Two of these pieces, set face to face, form the body of a free-running front roller on a robotic mower, which bears up to 100 N of weight and a 210 N push against a kerb, at about 100 rpm in wet grass. Taking the roller's middle plane as datum, each piece holds a sealed bearing, 22.225 mm across and 7.14 mm wide, with its outer face at 26 mm; a 12.7 mm spacer runs inward from it, and a 15.9 mm collar or a 15 mm washer with a screw lies outside it, up to 34 mm. A soft tread with a bore of 80.2 mm covers the body to 32.5 mm on each side, the bent axle rod passes at 44 mm, and the yearly need is 8,000.

A hollow roller in one piece could not be drawn from its mould, so it is split in the middle and one mould serves both sides. Glass-filled polypropylene is stiff enough and does not rust.

The bearing's seat is 0.1 mm tight, with a shoulder on its inner side. Once the bearings are clamped on the axle, the shoulders cannot move outward past them, and the halves stay together without screws. The seat lies 9 mm below the face, so collar and screw head are sunk inside the roller's width.

The drum is 82 mm across near the face and stretches the tread by 0.9 mm on the radius. A lip, 87 mm across and 2.5 mm wide, keeps the tread from creeping off sideways. Walls are 2.2 to 3 mm thick, and six ribs tie the bearing's seat to face and drum. The face stands at 35 mm, 9 mm clear of the rod.

CAD program (CadQuery, mm):

```python
"""Caster half. z runs from the wheel's middle to its face."""

import math
import cadquery as cq

CASTER_W = 70
WALL = 3
CASTER_CORE_R, CASTER_LIP_R, CASTER_RECESS = 41, 43.5, 9
CASTER_BEARING_D, CASTER_BEARING_W, PRESS = 22.225, 7.14, 0.1  # bearing R6; its moulded seat is PRESS tight on the diameter, with a shoulder on its inner side
CASTER_SEAT = CASTER_W / 2 - CASTER_RECESS


def tan(degrees):
    return math.tan(math.radians(degrees))


def rib(r0, r1, z0, z1, t=2.2, draft=0.6):
    """A drafted rib along x from r0 to r1, t thick at its root z0."""
    length, g = r1 - r0, abs(z1 - z0) * tan(draft)
    return (
        cq.Workplane("XY", origin=((r0 + r1) / 2, 0, z0))
        .rect(length, t)
        .workplane(offset=z1 - z0)
        .rect(length - 2 * g, t - 2 * g)
        .loft(ruled=True)
    )


def turned(*profile):
    """A solid of revolution about z through the corners (r, z)."""
    return cq.Workplane("XZ").polyline(profile).close().revolve(360, (0, 0), (0, 1))


face, r, seat, bore = CASTER_W / 2, CASTER_CORE_R, CASTER_SEAT - CASTER_BEARING_W, (CASTER_BEARING_D - PRESS) / 2
half = turned((r - 0.3, 0), (r, face - 2.5), (CASTER_LIP_R, face - 2.5), (CASTER_LIP_R - 0.05, face), (20, face), (19.5, face - 0.6), (11.7, face - 0.6), (11.3, face - 1), (bore, CASTER_SEAT), (bore, seat),
              (9.3, seat), (9.3, seat - 2.5), (13.8, seat - 2.5), (14.05, face - WALL), (r - 2.8, face - WALL), (r - 2.5, 0))
spoke = rib(12.5, r - 1.5, face - 2, seat - 1, 1.8)
for k in range(6):
    half = half.union(spoke.rotate((0, 0, 0), (0, 0, 1), 60 * k))

result = half
```
